Design the end plate that ties together the moving parts of a shaker conveyor at its air inlet. Datum: the ram's axis on the plate's inner face; y across, z up.

- A 20 mm ram ends 1.5 mm behind the inner face. The air fitting's 16 mm shank passes through to it.
- Two 10 mm guide rods, tapped M6, also end 1.5 mm behind that face, at (-26, 8) and (26, -8). Their bushes set the true pitch, which may be a little off.
- Two M6 trip rods at (26, 8.5) and (-26, -8.5) are set in and out by turning.
- Two rails lie across the top at z 21.5, with 8.1 mm grooves for the plate and M4 screws at y ±20 and ±35.
- The mounting surface is at z -20.

At each stop the rails push along the stroke with about 0.9 kN in all. Oil and slugs around. 600 a year.

The rails' grooves settle the thickness at 8 mm. I mill the plate from 6061 and anodise it black.

- It is 80 mm wide and ends 1 mm above the mounting surface.
- Ram and rods stand in 1.5 mm recesses, which locate them. The recess at (-26, 8) is round. The one at (26, -8) is a slot with 0.3 mm of float each way along the line between the rods, so a pitch error does not bind them.
- Rod screws bear in flat 14 mm spot faces. A countersunk head would drag the floating rod off its place.
- The trip rods screw into M6 threads through the full plate.
- M4 holes in the top edge are tapped 9 mm deep.
- The rails' push acts 21.5 mm above the axis: 900 x 21.5 = 19 N·m. Across the 16.2 mm centre hole that gives about 30 MPa.

The part in OpenSCAD (millimetres):

```openscad
// Port plate.

$fn = 96;
eps = 0.01;

M4_D = 4;
M4_DRILL = 3.3;
M6_D = 6;
EDGE = 0.5;  // broken edges and small lead-ins
BODY_W = 80;
BODY_H = 40;
AXIS_Z = BODY_H / 2;
ROD_Y = 26;
GUIDE_RISE = 8;
TRIP_RISE = 8.5;
GUIDES = [[-ROD_Y, GUIDE_RISE], [ROD_Y, -GUIDE_RISE]];  // y and z from the axis: near rod, rear rod
TRIPS = [[ROD_Y, TRIP_RISE], [-ROD_Y, -TRIP_RISE]];  // forward trip, return trip
PLATE_T = 8;
PLATE_FLOOR_GAP = 1;
PLATE_CORNER = 1;
RECESS = 1.5;  // the rods stand in recesses of the plate
RECESS_EDGE = 0.3;
M6_CLEAR = 6.6;
// for the ISO 7380 M6 of the guide rods, whose flat bearing face leaves the rod where it lies
SPOT_FACE_D = 14;
SPOT_FACE_DEPTH = 1.2;
GUIDE_FLOAT = 0.3;  // the rear rod's recess is a slot, so much longer each way along the line between the rods
GUIDE_LINE = atan2(-GUIDE_RISE, ROD_Y);
RAIL_W = 25;
RAIL_GAP = 0.5;
RAIL_Y = (BODY_W - RAIL_W) / 2;
RAIL_Z = BODY_H + RAIL_GAP;
RAIL_NOTCH_DEPTH = 1;  // takes the end plate
PLATE_TOP = RAIL_Z + RAIL_NOTCH_DEPTH;
RAIL_SCREW_PITCH = 15;
PLATE_TAP = 9;
PLATE_DRILL = 11.2;
RAIL_SCREW_YS = [for (side = [-1, 1], k = [-1, 1]) side * RAIL_Y + k * RAIL_SCREW_PITCH / 2];
GUIDE_D = 10;
ROD_D = 20;
BOSS_HOLE = 16.2;


// The plate's face, with its lower corners rounded.
module outline() {
    bottom = PLATE_FLOOR_GAP - AXIS_Z;
    hull() {
        translate([-BODY_W / 2, bottom + PLATE_CORNER])
            square([BODY_W, PLATE_TOP - PLATE_FLOOR_GAP - PLATE_CORNER]);
        for (side = [-1, 1])
            translate([side * (BODY_W / 2 - PLATE_CORNER), bottom + PLATE_CORNER])
                circle(PLATE_CORNER);
    }
}

// The plate from z = -PLATE_T to 0, with the edges of both faces broken.
module blank() {
    hull() {
        translate([0, 0, -PLATE_T])
            linear_extrude(PLATE_T) offset(delta = -EDGE) outline();
        translate([0, 0, -PLATE_T + EDGE])
            linear_extrude(PLATE_T - 2 * EDGE) outline();
    }
}

module through(d) {
    translate([0, 0, -PLATE_T - eps])
        cylinder(d = d, h = PLATE_T + 2 * eps);
}

// A recess in the inner face with a chamfered mouth, longer by float each way along x.
module recess(d, float = 0) {
    hull()
        for (x = [-float, float])
            translate([x, 0, -RECESS])
                cylinder(d = d, h = RECESS + eps);
    hull()
        for (x = [-float, float])
            translate([x, 0, -RECESS_EDGE])
                cylinder(r1 = d / 2, r2 = d / 2 + RECESS_EDGE + eps, h = RECESS_EDGE + eps);
}

// A thread at its major diameter, then the tap drill's hole with the cone of a 118 degree drill.
module tapped_hole(d, drill, tap_depth, depth) {
    rotate_extrude()
        polygon([
            [0, -eps],
            [d / 2, -eps],
            [d / 2, tap_depth],
            [drill / 2, tap_depth],
            [drill / 2, depth],
            [0, depth + drill / 2 / tan(59)]
        ]);
}

// The origin is the ram's axis on the inner face.
module plate() {
    rotate([90, 0, 90])
        difference() {
            blank();

            for (at = GUIDES)
                translate(at) {
                    through(M6_CLEAR);
                    translate([0, 0, -PLATE_T - eps])
                        cylinder(d = SPOT_FACE_D, h = SPOT_FACE_DEPTH + eps);
                }
            translate(GUIDES[0])
                recess(GUIDE_D);
            translate(GUIDES[1])
                rotate(GUIDE_LINE)
                    recess(GUIDE_D, GUIDE_FLOAT);
            recess(ROD_D);

            for (y = RAIL_SCREW_YS)
                translate([y, PLATE_TOP - AXIS_Z, -PLATE_T / 2])
                    rotate([90, 0, 0])
                        tapped_hole(M4_D, M4_DRILL, PLATE_TAP, PLATE_DRILL);

            through(BOSS_HOLE);
            for (at = TRIPS)
                translate(at)
                    through(M6_D);
        }
}

plate();
```
